- One of three blades of a lifting rotor that turns clockwise, seen from above.
- Pivot: a 3 mm post, 5.5 mm from the rotor's axis, with 3 mm of height between the plates above and below. The blade swings 90° each way and is flung out in flight.
- Rotor radius: 58 mm.
- Lift: 39 g per rotor at 6,100 rpm, 60 g at about 7,600 rpm.
- A fixed frame passes under the disc, 7 mm below the middle of the post.
- It hits furniture and fingers: no edge thinner than 0.5 mm, and no splinters.
- 1,200,000 a year, spares not counted.

Polypropylene bends where a stiffer plastic would splinter, and it is light, so I mould the blade in it. At about 0.5 g, with its weight 28 mm from the axis, it pulls 9 N at 7,600 rpm. The eye is 5.8 mm across and 2.7 high round a 3.2 mm bore. That leaves 7 mm² beside the post, so the stress is little over 1 MPa.

Air speed grows with radius, so the pitch falls from 20° at 13 mm from the pivot to 11° near the tip. The chord is widest at the same place, 15.1 mm (14.2 mm seen from above), and narrows to 5.3 mm at the tip. Thickness falls from 2.2 mm at the eye to 0.9 mm. Both edges stay 0.6 mm thick, which costs some lift but keeps them blunt.

The trailing edge hangs about 4 mm below the eye's middle, well clear of the frame. The mould's parting follows the camber, and the gate is at the eye.

The part in CadQuery (millimetres):

```python
"""Clockwise blade."""

from math import radians, tan
import cadquery as cq

rotor_r = 58
pivot_r = 5.5
post_d = 3
eye_d, eye_high = 5.8, 2.7
blade_edge = 0.6  # blunt edges, as a toy must have
blade_rows = [(2, 1.9, -1.9, 0, 0, 2.2, 0), (4.5, 2.6, -2.9, 0.4, 8, 1.9, 0.1), (8, 4.3, -6, 1.1, 19, 1.4, 0.5), (13, 5.8, -8.4, 1.5, 20, 1.2, 0.8),
              (20, 5.8, -8.2, 1.5, 18, 1.1, 0.8), (30, 5.2, -7, 1.4, 15, 1.05, 0.7), (41, 4.4, -5.5, 1.2, 13, 1, 0.5), (49, 3.8, -4.5, 1.1, 11, 0.95, 0.4),
              (51.5, 3.3, -3.9, 1, 11, 0.9, 0.3), (rotor_r - pivot_r, 2.4, -2.8, 0.85, 11, 0.9, 0.2)]


def turned(*profile):
    """A profile of (radius, z), revolved about Z."""
    return cq.Workplane("XZ").polyline(profile).close().revolve(360, (0, 0, 0), (0, 1, 0))


def seat(d, z0, z1, lead=0.3):
    """A straight bore that opens at z0 with a lead-in."""
    way = 1 if z1 > z0 else -1
    return turned((0, z0), (d / 2 + lead * 0.6, z0), (d / 2, z0 + way * lead), (d / 2, z1), (0, z1))


def camber_line(row):
    """Five points on the middle line of a blade section, from the leading to the trailing edge."""
    x, lead, trail, z, pitch, _, camber = row
    return [cq.Vector(x, lead + (trail - lead) * t, z - (lead - trail) * t * tan(radians(pitch)) + 4 * camber * t * (1 - t)) for t in (0, 0.25, 0.5, 0.75, 1)]


def blade_section(row):
    line, thick = camber_line(row), row[5]
    rise = [cq.Vector(0, 0, (blade_edge + (thick - blade_edge) * f) / 2) for f in (0, 0.9, 1, 0.7, 0)]
    upper, lower = [p + h for p, h in zip(line, rise)], [p - h for p, h in zip(line, rise)]
    return cq.Wire.assembleEdges([
        cq.Edge.makeSpline(upper, parameters=[0, 1, 2, 3, 4]),
        cq.Edge.makeLine(upper[-1], lower[-1]),
        cq.Edge.makeSpline(lower[::-1], parameters=[0, 1, 2, 3, 4]),
        cq.Edge.makeLine(lower[0], upper[0]),
    ])


def make_blade_ccw():
    """Turns counter-clockwise, seen from above."""
    eye = cq.Workplane("XY").circle(eye_d / 2).extrude(eye_high / 2, both=True)
    return (
        cq.Workplane(obj=cq.Solid.makeLoft([blade_section(row) for row in blade_rows]))
        .union(eye)
        .cut(seat(post_d + 0.2, -eye_high / 2, eye_high / 2))
    )


result = make_blade_ccw().mirror("XZ")
```
